Beneath the motor tower of a cooking machine, a ring-shaped cover closes the space round a bearing hub, directly above a steaming lid. Depths count down from the underside of a 4 mm steel head plate, on the motor's axis. The hub has a flange of 72 mm diameter down to 10.5 mm and a 50 mm neck down to 13 mm, where the lid's top lies. The tower's wall above is 104 mm across and ends at 0.8 mm depth; an arm's lower edge passes at 1 mm. The arm is a channel, open below: between its sides, 59 mm apart, only the head plate lies above the rim.

Three 3.5 mm tapping screws, with 6.6 mm heads, rise into the tower at 42.5 mm radius and 70, 180 and 290 degrees. They are 19 mm long and should bite at least 12 mm beyond the plate. Expect 100 °C, grease and detergent, and 2,000 pieces a year.

This cover should carry no machine load, but it must stay stiff at 100 °C and match the tower's wall. Glass-filled PA6 does that, and moulding gives the recessed screw seats in one shot.

It is a shallow dish, 104 mm across and 11.7 mm high, with walls near 2.5 mm. Its 50.4 mm hole clears the hub's neck by 0.2 mm. The floor is 2 mm thick and stays 0.2 mm below the hub's flange, so the screws cannot clamp plastic against the hub. The rim stops at 1 mm depth, level with the arm's lower edge and 0.2 mm under the tower's wall.

Three hollow bosses stand up to the head plate and take the clamping force. Each has a 2.5 mm end wall, which leaves 12.5 mm of screw for the tower. The heads sit deep in 7.8 mm wells, away from the lid. At 11.2 mm across, the bosses clear the hub's flange by 0.9 mm. Walls and wells are drafted, and the lower outer edge is rounded for wiping.

The floor's underside lies at 12.7 mm depth, 0.3 mm above the end of the hub's neck, against which a nut clamps the lid. Level with the neck it would leave no gap to the lid, and a cover moulded 0.1 mm too deep would take that clamping in the neck's place. Between the arm's sides a plain rim would stand 1 mm below the bare head plate, a slot that lets steam and grease in round the hub. There the rim has a lip 0.8 mm higher and 58 mm wide, which stops 0.2 mm short of the plate and 0.5 mm short of each side.

CAD program (CadQuery, mm):

```python
"""Tower skirt. z runs up from the worktop, with the head plate's underside at HEAD_Z; x runs out along the arm."""

import math
import cadquery as cq

ARM_LOW = 323
UNDER_T = 1
HEAD_Z = ARM_LOW + UNDER_T
SKIRT_D = 104
SKIRT_Z = 311  # end of the hub's neck, where the lid's top lies
LID_GAP = 0.3  # keeps the lid's clamping on the neck
LIP_W, LIP_H = 58, 0.8  # between the arm's sides, up to the head plate
HOUSING_WALL = 2.5
HOUSING_PITCH_R, HOUSING_ANGLES = 42.5, (70, 180, 290)
HUB_SEAT = 50


def polar(r, angle):
    return r * math.cos(math.radians(angle)), r * math.sin(math.radians(angle))


HOUSING_SCREWS = [polar(HOUSING_PITCH_R, a) for a in HOUSING_ANGLES]


def cones(r1, r2, height):
    """A cone at each housing screw, up from the skirt's low side."""
    return (
        cq.Workplane("XY", origin=(0, 0, low))
        .pushPoints(HOUSING_SCREWS)
        .eachpoint(cq.Solid.makeCone(r1, r2, height), True)
    )


r, w, low = SKIRT_D / 2, HOUSING_WALL, SKIRT_Z + LID_GAP
skirt = (
    cq.Workplane("XZ")
    .polyline([
        (HUB_SEAT / 2 + 0.2, low),
        (r - 0.3, low),
        (r, ARM_LOW),
        (r - w + 0.2, ARM_LOW),
        (r - w - 0.1, SKIRT_Z + w - 0.2),
        (HUB_SEAT / 2 + 0.2, SKIRT_Z + w - 0.2),
    ])
    .close()
    .revolve(360, (0, 0), (0, 1))
)
# inner corner, then the outer one at the bottom
skirt = skirt.edges("%CIRCLE").edges(cq.selectors.RadiusNthSelector(1)).fillet(0.8)
skirt = skirt.edges("<Z").edges(cq.selectors.RadiusNthSelector(-1)).fillet(1)

# lip under the bare head plate
lip = (
    cq.Workplane("XY", origin=(0, 0, ARM_LOW))
    .circle(r)
    .circle(r - w + 0.2)
    .extrude(LIP_H)
    .intersect(
        cq.Workplane("XY", origin=(0, 0, ARM_LOW))
        .box(SKIRT_D, LIP_W, LIP_H, centered=(False, True, False))
    )
)
screw_holes = (
    cq.Workplane("XY", origin=(0, 0, HEAD_Z))
    .pushPoints(HOUSING_SCREWS)
    .circle(3.8 / 2)
    .extrude(w, both=True)
)
skirt = (
    skirt.union(lip)
    .union(cones(5.6, 5.3, HEAD_Z - low))
    .cut(cones(3.9, 3.7, HEAD_Z - low - w))
    .cut(screw_holes)
)

result = skirt
```
